- Turns with a powered knee. Past either end of the travel it trips a limit switch, then meets a fixed stop.
- Datum: the knee's axis, with the stop's rib on the zero line. The rib is 14 mm wide and runs from 45.5 to 66.5 mm radius.
- Travel: 0 to 80°. The switch trips 1° past each end, the stop comes 5° later.
- Switches: inductive, 53 mm along the zero line and 11.7 mm to each side. They sense steel within 2 mm, and their faces lie 1 mm below the output flange's face.
- It sits on that flange, 76 mm in diameter with twelve M4 on a 57 mm circle. A torque sensor is screwed on over it. The sensor's 43 mm spigot is 6 mm long and needs 2 mm in the flange.
- Load at the stop: 200 N m.
- Stay inside 61 mm radius: the knee's cover and the two posts of its lid begin there.
- 120 a year.

One flat plate can do both jobs, because the same finger can cover the switch and then hit the rib. The spigot leaves 4 mm for it, so it is 4 mm thick.

It is a 76 mm disc with two fingers that reach to 59 mm radius. Their leading edges are offset 7 mm from the centre, half the rib's width, so they land flat on its side. They stand 6° and 86° away from it with the knee straight, which is the travel plus 1° and 5° at each end.

200 N m at about 52 mm is 3.8 kN. On the contact face that is some 70 MPa. At the root of a 20 mm wide finger it is about 200 MPa of bending, before any shock. Mild steel would be close to yield, so I use 450 HB wear plate, which the laser cuts to shape. The 43.4 mm bore clears the spigot, which does the centring.

The model, in CadQuery:

```python
"""Knee cam."""

import cadquery as cq

RANGES = {"hip": (-20, 50), "knee": (0, 80), "ankle": (-30, 20)}  # flexion is positive
TRIP, BRAKING = 1, {"hip": 4, "knee": 5, "ankle": 4}  # degrees from the end of the range to the switch, and from there to the hard stop
CAM_T = 4
STOP_W = 14
FLAG_OUT = 14
FLAG_W = 20
SIZE_25 = dict(body=90, out_d=76, out_pcd=57, out_n=12, out_screw=4, shaft=35)
SENSOR_PILOT = (8, 2)
CLEAR = {3: 3.4, 4: 4.5, 5: 5.5, 6: 6.6, 8: 9, 10: 11, 12: 13.5, 14: 15.5}


def pilot_d(gear):
    return gear["shaft"] + SENSOR_PILOT[0]


joint = "knee"

gear, (back, forth), overrun = SIZE_25, RANGES[joint], TRIP + BRAKING[joint]

cam = cq.Workplane("XY").circle(gear["out_d"] / 2).extrude(CAM_T / 2, both=True)

flag_disc = cq.Workplane("XY").circle(gear["body"] / 2 + FLAG_OUT).extrude(CAM_T / 2, both=True)
for s, angle in ((1, overrun - back), (-1, -forth - overrun)):
    finger = (
        cq.Workplane("XY")
        .moveTo((12 + gear["body"]) / 2, s * (STOP_W + FLAG_W) / 2)
        .rect(gear["body"] - 12, FLAG_W)
        .extrude(CAM_T / 2, both=True)
        .intersect(flag_disc)
    )
    cam = cam.union(finger.rotate((0, 0, 0), (0, 0, 1), angle))

bore = cq.Workplane("XY").circle((pilot_d(gear) + 0.4) / 2).extrude(CAM_T, both=True)
screws = (
    cq.Workplane("XY")
    .polarArray(gear["out_pcd"] / 2, 0, 360, gear["out_n"])
    .circle(CLEAR[gear["out_screw"]] / 2)
    .extrude(CAM_T, both=True)
)

result = cam.cut(bore).cut(screws)
```
